While a meter is changed, crews push clip-on jumpers onto fixed horns to keep the customer supplied. This horn belongs to the supply side of one phase. It carries 100 A for some minutes.

Sizes are from the axis of the post that holds it and from the horn's rear face.

- It is clamped between a 25 mm wide copper strap and the meter's contact, whose foot is 18 x 21 mm. The gap there is 3 mm, and the contact's 200 A crosses it.
- The post has an 8.4 mm square neck, with sides upright and level.
- The horn points 45° up and outward. Left-hand and right-hand places are needed.
- The meter's dome, up to 165 mm across, is centred 52.7 mm from the post, opposite to the horn. Jumpers go on with the meter in place.
- The earthed cover's inner face is 42.5 mm forward. Keep 12.7 mm from it.
- Outdoor box, -30 to 60 °C. Quantity: 80,000 a year.

The horn must start under the meter and come out where a jumper can reach it. The dome's edge lies 82.5 - 52.7 = 29.8 mm from the post. So a flat pad runs out to a bend at 33 mm, and from there the horn rises at 60 degrees for 28 mm, outside the dome. Its tip is 26.5 mm forward, which leaves 16 mm to the cover.

Copper 3 mm thick fills the gap in the clamped stack. The horn is 11 mm wide: 100 / 33 = 3 A/mm² for a few minutes. Under the contact the pad is 22 mm wide, because there it also passes the meter's full current. It narrows just before the bend. The two corners behind the post are cut off.

The 8.6 mm square hole is turned by 45 degrees to the horn. On the post's upright neck it then points 45 degrees to either side, and one part serves left and right.

A progressive die pierces, trims and bends it; tin keeps the joint and the jumper's contact from oxidising.

CAD program (CadQuery, mm):

```python
"""Line horn."""

from math import cos, radians, sin, tan
import cadquery as cq

KEY_HOLE = 8.6
HORN_T = 3
HORN_W, HORN_PAD_W, HORN_NECK, HORN_TIP = 11, 22, 30, 56  # ANSI C12.7: a bypass carries half the rating, 100 A
HORN_KNEE, HORN_L, HORN_RISE = 33, 28, 60  # a line horn points out of the bay, between the meter and the wall
LUG_ANGLE = 45
LUG_W = 29
TANG_END = 11
TANG_CHAMFER = 8
LINE_HORN = [(-TANG_END, HORN_T / 2), (HORN_KNEE, HORN_T / 2),
             (HORN_KNEE + HORN_L * cos(radians(HORN_RISE)), HORN_T / 2 + HORN_L * sin(radians(HORN_RISE)))]


def bent(path, t, r, width):
    """A strip bent along its middle line in XZ, centred on y = 0."""
    (x0, z0), (x1, z1), (x2, z2) = path
    rise = radians(HORN_RISE)
    miter = t / 2 * tan(rise / 2)
    dx, dz = t / 2 * sin(rise), t / 2 * cos(rise)
    outer = (x1 + miter, z1 - t / 2)
    inner = (x1 - miter, z1 + t / 2)
    return (
        cq.Workplane("XZ")
        .polyline([(x0, z0 - t / 2), outer, (x2 + dx, z2 - dz),
                   (x2 - dx, z2 + dz), inner, (x0, z0 + t / 2)])
        .close()
        .extrude(width / 2, both=True)
        .edges("|Y").edges(cq.selectors.NearestToPointSelector((inner[0], 0, inner[1])))
        .fillet(r)
        .edges("|Y").edges(cq.selectors.NearestToPointSelector((outer[0], 0, outer[1])))
        .fillet(r + t)
    )


def pad_outline(width, neck_from):
    """Plan of a piece under a jaw: a pad with cut corners that narrows to a bypass horn."""
    cut = TANG_CHAMFER - (LUG_W - width) / 2
    half = [(-TANG_END, width / 2 - cut), (cut - TANG_END, width / 2), (neck_from, width / 2), (neck_from, HORN_W / 2),
            (HORN_TIP + 15, HORN_W / 2)]
    return [(x, -y) for x, y in half] + half[::-1]


plan = cq.Workplane("XY").polyline(pad_outline(HORN_PAD_W, HORN_NECK)).close().extrude(HORN_TIP)
key = cq.Workplane("XY").box(KEY_HOLE, KEY_HOLE, 2 * HORN_T).rotate((0, 0, 0), (0, 0, 1), LUG_ANGLE)

result = bent(LINE_HORN, HORN_T, HORN_T, HORN_PAD_W).intersect(plan).cut(key)
```
